Around the foot of a round robot goes a skirting that hides chassis and wheels and takes the knocks of chair feet. At a stall the tyres push with up to 158 N.

Datum: the robot's axis and the floor; x left, y back, mm. Six posts, 12 across, end 30 above the floor on a 528 circle, the first at 30°, and take M6 screws from below. The chassis disc is 552 across, at heights 70 to 76. Above hangs a skirt whose hem, 78 up, has a 576 opening; it is fixed to nothing and may sink 6.5 mm, and no gap may show. Castors swivel about (±100, −200) and (±165, 152); their wheels sweep a radius of 48.5. The wheel drives, which reach 250 from the axis, must drop out with the skirting in place.

Wet mops, shoes. 200 a year.

A ring with an inward floor is a bowl with its middle cut out, and that is how it is made: ABS vacuum formed as a shallow bowl, sawn off at the rim, its floor routed open. Its wall is 3 mm and doesn't mind the mop.

The floor lies against the posts' ends, so its underside is 27 mm above the ground. The wall rises to 90 mm, 12 mm up inside the hem. At the hem it is 570 mm across, which leaves 3 mm all round for a skirt that hangs free. It narrows downward by 3°, the draft that frees it from the mould, and a 12 mm radius joins wall and floor.

The floor's opening is 504 mm across: the drives pass with 2 mm to spare. At each castor it widens by an arc of 50 mm radius, 1.5 mm more than the wheel sweeps. What is left of the floor carries the six 6.6 mm screw holes.

The model, in CadQuery:

```python
"""Band."""

import math
import cadquery as cq

SIDES = (1, -1)  # left, right
CLEAR = {3: 3.4, 4: 4.5, 5: 5.5, 6: 6.6, 8: 9}  # clearance holes of metric screws
CASTOR_H = 70
FRONT_CASTOR, REAR_CASTOR, CASTOR_SWEEP = (100, -200), (165, 152), 50  # as far out as the band allows: the front pair reaches forward, the rear pair gives the width
POST_R = 264
POST_L = 40
HEM = 78
BAND_D, BAND_TOP, BAND_R, BAND_WALL, BAND_DRAFT, BAND_OPENING = 570, HEM + 12, 12, 3, 3, 504  # it reaches up into the hem, which is fixed to nothing
BAND_LOW = CASTOR_H - POST_L - BAND_WALL


def sin(degrees):
    return math.sin(math.radians(degrees))


def cos(degrees):
    return math.cos(math.radians(degrees))


def tan(degrees):
    return math.tan(math.radians(degrees))


def ring(d, count, start, x=0, y=0):
    return [(x + d / 2 * cos(start + 360 * k / count), y + d / 2 * sin(start + 360 * k / count)) for k in range(count)]


CASTORS = [(s * x, y) for x, y in (FRONT_CASTOR, REAR_CASTOR) for s in SIDES]
POSTS = ring(2 * POST_R, 6, 30)


def bowl_body(wall=0, top=BAND_TOP):
    radius = lambda z: BAND_D / 2 - (HEM - z) * tan(BAND_DRAFT) - wall
    low = BAND_LOW + wall
    return (
        cq.Workplane("XZ")
        .polyline([(0, low), (radius(low), low), (radius(top), top), (0, top)])
        .close()
        .revolve(360, (0, 0, 0), (0, 1, 0))
        .faces("<Z")
        .edges()
        .fillet(BAND_R - wall)
    )


def band_opening():
    """The band is open underneath, with room for the castors to swivel"""
    return (
        cq.Workplane("XY", origin=(0, 0, BAND_LOW))
        .circle(BAND_OPENING / 2)
        .extrude(BAND_WALL + 1, both=True)
        .pushPoints(CASTORS)
        .circle(CASTOR_SWEEP)
        .extrude(BAND_WALL + 1, both=True)
        .edges("|Z")
        .filter(lambda e: abs(e.Center().y) > 1 and abs(math.hypot(e.Center().x, e.Center().y) - BAND_OPENING / 2) < 0.01)
        .fillet(BAND_R)
    )


post_holes = (
    cq.Workplane("XY", origin=(0, 0, BAND_LOW))
    .pushPoints(POSTS)
    .circle(CLEAR[6] / 2)
    .extrude(BAND_WALL + 1, both=True)
)

band = bowl_body().cut(bowl_body(BAND_WALL)).cut(band_opening()).cut(post_holes)

result = band
```
